In a two-speed gearbox, one hollow shaft carries two loose gearwheels and takes its torque from whichever a sliding sleeve couples to it. Distances run along the axis from the outer face of the gearbox plate. A plain bush of 18 mm bore sits in the plate from 0 to 8.9; the wheels have 18 mm bushes from 9 to 17 and from 40 to 48, and their coupling dogs reach to 20 and back to 37. The sleeve has a 25.4 mm bore with six slots, 5 mm wide and 34.6 mm across, and its 9.4 mm long body travels between 20.3 and 36.7. An output shaft with a 12 mm hexagon plugs in from the far end, and must pull out for service. Peak torque is 25 N m, in grease; 200 are needed a year.

The shaft must be a journal for two wheels, a guide for the sleeve and a socket for the output shaft, all within 48 mm. It is turned from 42CrMo4 and broached with a 12 mm hexagon right through. Six splines are milled, and the journals are ground after hardening.

The journals measure 17.96 mm. Between them a 21 mm collar, from 17.1 to 39.9, keeps the wheels apart with 0.1 mm of play each. The splines are 4.9 mm wide and 34 mm across, and run from 20.5 to 36.5, which leaves 0.5 mm to either wheel's dogs.

The thinnest wall, over the hexagon's corners, is 2 mm. Taken as a tube of that wall, the journal sees 34 MPa of shear at 25 N m. Fillets of 3.1 mm ease the splines' roots.

The model, in CadQuery:

```python
"""Quill. The gearbox's own hollow shaft: its collar parts the two wheels, and the sleeve slides on its splines.

z counts from the middle of the gearbox plate, 4 mm in from its outer face."""

import math
import cadquery as cq

SHIFT_FACE = 8
PLATE_X = 4
LOW_X = 5
HIGH_X = 36
DOGS = 6
DOG_H = 3
QUILL_D = 18
QUILL_HEX = 12
SPLINE_R = 17
SPLINE_W = 5


def turned(*points):
    """Revolves a half section of (radius, z)."""
    return cq.Workplane("XZ").polyline(points).close().revolve(360, (0, 0, 0), (0, 1, 0))


def hexagon(flats, z0, z1):
    return cq.Workplane("XY", origin=(0, 0, z0)).polygon(6, flats / math.cos(math.pi / 6)).extrude(z1 - z0)


r, inner, outer, end = QUILL_D / 2 - 0.02, LOW_X + SHIFT_FACE + 0.1, HIGH_X - 0.1, HIGH_X + SHIFT_FACE
quill = turned((0, -PLATE_X), (r - 0.5, -PLATE_X), (r, 0.8 - PLATE_X), (r, inner), (10.5, inner), (10.5, outer), (r, outer), (r, end - 0.8), (r - 0.5, end), (0, end))

spline_l = outer - inner - 2 * (DOG_H + 0.4)
base = cq.Workplane("XY", origin=(0, 0, inner + DOG_H + 0.4))
bar = base.rect(3 * SPLINE_R, SPLINE_W - 0.1).extrude(spline_l)
splines = base.circle(10.8).extrude(spline_l)
for i in range(DOGS // 2):
    splines = splines.union(bar.rotate((0, 0, 0), (0, 0, 1), i * 360 / DOGS))
splines = (
    splines.intersect(base.circle(SPLINE_R).extrude(spline_l))
    .edges("|Z")
    .filter(lambda e: math.hypot(e.Center().x, e.Center().y) < 11)
    .fillet(3.1)
)

result = quill.union(splines).cut(hexagon(QUILL_HEX, -PLATE_X, end))
```
